Two equal plates, side by side on a camshaft, form the latched foot of a breaker's closing toggle. When the latch lets go, they swing 17.5° and the toggle collapses. Positions are from the camshaft's axis, latched.

- Bearing: a bush, 22 mm outside and 4 mm long, pressed into each plate.
- Toggle pin: 8 mm, 54 mm forward. The pair takes about 950 N, along a line 21 mm from the axis.
- Latch roller's pin: 8 mm, 82 mm up. It holds the pair with 950 x 21 / 82 = 240 N.
- Reset spring: a hook of 1.1 mm wire, 33.7 mm forward and 12.7 mm up.
- Keep clear of an 8 mm cross pin in the toggle. Closed, it stands 13.3 mm forward and 19.2 mm up.
- Room for each plate: 4.2 mm along the shaft.
- 10,000 operations; 8,000 plates a year.

Each plate is a flat bell crank with one short arm for the toggle and one long arm for the latch. At 8,000 a year it is fine blanked from 4 mm C45. Its inner corners, at the elbow, between the arms, behind the bush and on either side of the spring's lug, have a radius of 1 mm. Left sharp, they would chip the die, soonest in the notch of 65° behind the lug. The cross pin stays clear of the radius. The three pivots are reamed in one jig, so that both plates share the load and the pins stay square.

The latch arm is cranked. A straight one would be about 13 mm wide on its front side at the height of the toggle's cross pin, whose rear edge is only 9.3 mm forward. So the arm leans back to an elbow, 13 mm behind the axis and 36 mm up, then returns to the roller.

The elbow is also where the arm is stressed most: half of 240 N at 46 mm, on a section of 18 x 4 mm, gives 26 MPa.

There are 5 mm of steel round the bush and 4.5 mm round the pins. The spring's hook goes through a 2 mm hole on a small lug. This hole is drilled in the same jig: at a shear strength of 450 MPa, a punch for it would bear 4 x 4 x 450 / 2 = 3,600 MPa, and break. Both plates have it, so they are one part.

The model, in CadQuery:

```python
"""Main link, drawn unlatched: its top is turned 17.5 degrees forward from the latched position.

y runs back and z up; the camshaft's axis lies at y = 88, z = 152.
"""

from math import acos, atan2, cos, degrees, dist, radians, sin
import cadquery as cq

CAMSHAFT = (88, 152)
MAIN_R = 54
MAIN_ARM = 82
MAIN_SWING = 17.5
LINK_BUSH = (20, 22)
HOOK_EYE = 2
INNER_R = 1  # sharp inner corners would chip the die


def polar(centre, radius, angle):
    return centre[0] + radius * cos(radians(angle)), centre[1] + radius * sin(radians(angle))


def heading(a, b):
    return degrees(atan2(b[1] - a[1], b[0] - a[0]))


def swung(point, centre, angle):
    return polar(centre, dist(centre, point), heading(centre, point) + angle)


MAIN_PIN = polar(CAMSHAFT, MAIN_R, 180 + MAIN_SWING)
LATCH_ROLLER = polar(CAMSHAFT, MAIN_ARM, 90 + MAIN_SWING)
RESET_EYE = (52, 154)


def wrap(*circles):
    """The outline round circles (centre, radius), taken anticlockwise."""
    pairs = list(zip(circles, circles[1:] + circles[:1]))
    normals = [heading(a, b) - degrees(acos((ra - rb) / dist(a, b))) for (a, ra), (b, rb) in pairs]
    centre, radius = circles[0]
    outline = cq.Workplane("YZ").moveTo(*polar(centre, radius, normals[0]))
    for (_, (b, rb)), normal, following in zip(pairs, normals, normals[1:] + normals[:1]):
        outline = outline.lineTo(*polar(b, rb, normal)).threePointArc(
            polar(b, rb, normal + (following - normal) % 360 / 2), polar(b, rb, following)
        )
    return outline.close()


elbow = swung((101, 188), CAMSHAFT, MAIN_SWING)
thickness = 4

# The outline's inner corners: at the elbow, between the arms, behind the bush, then behind and before the spring's lug
inner_corners = [(80.1, 188.4), (75.4, 163.7), (101.7, 160.2), (55, 154), (37.3, 145.5)]

blank = (
    wrap((CAMSHAFT, 16), (MAIN_PIN, 8.5)).extrude(thickness)
    .union(wrap((CAMSHAFT, 14.5), (elbow, 9)).extrude(thickness))
    .union(wrap((elbow, 9), (LATCH_ROLLER, 8.5)).extrude(thickness))
    .union(wrap((MAIN_PIN, 7), (RESET_EYE, 3)).extrude(thickness))
)
for corner in inner_corners:
    blank = blank.edges(cq.NearestToPointSelector((thickness / 2, *corner))).fillet(INNER_R)

result = (
    blank
    .cut(cq.Workplane("YZ").pushPoints([CAMSHAFT]).circle(LINK_BUSH[1] / 2).extrude(thickness))
    .cut(cq.Workplane("YZ").pushPoints([MAIN_PIN, LATCH_ROLLER]).circle(8 / 2).extrude(thickness))
    .cut(cq.Workplane("YZ").pushPoints([RESET_EYE]).circle(HOOK_EYE / 2).extrude(thickness))
)
```
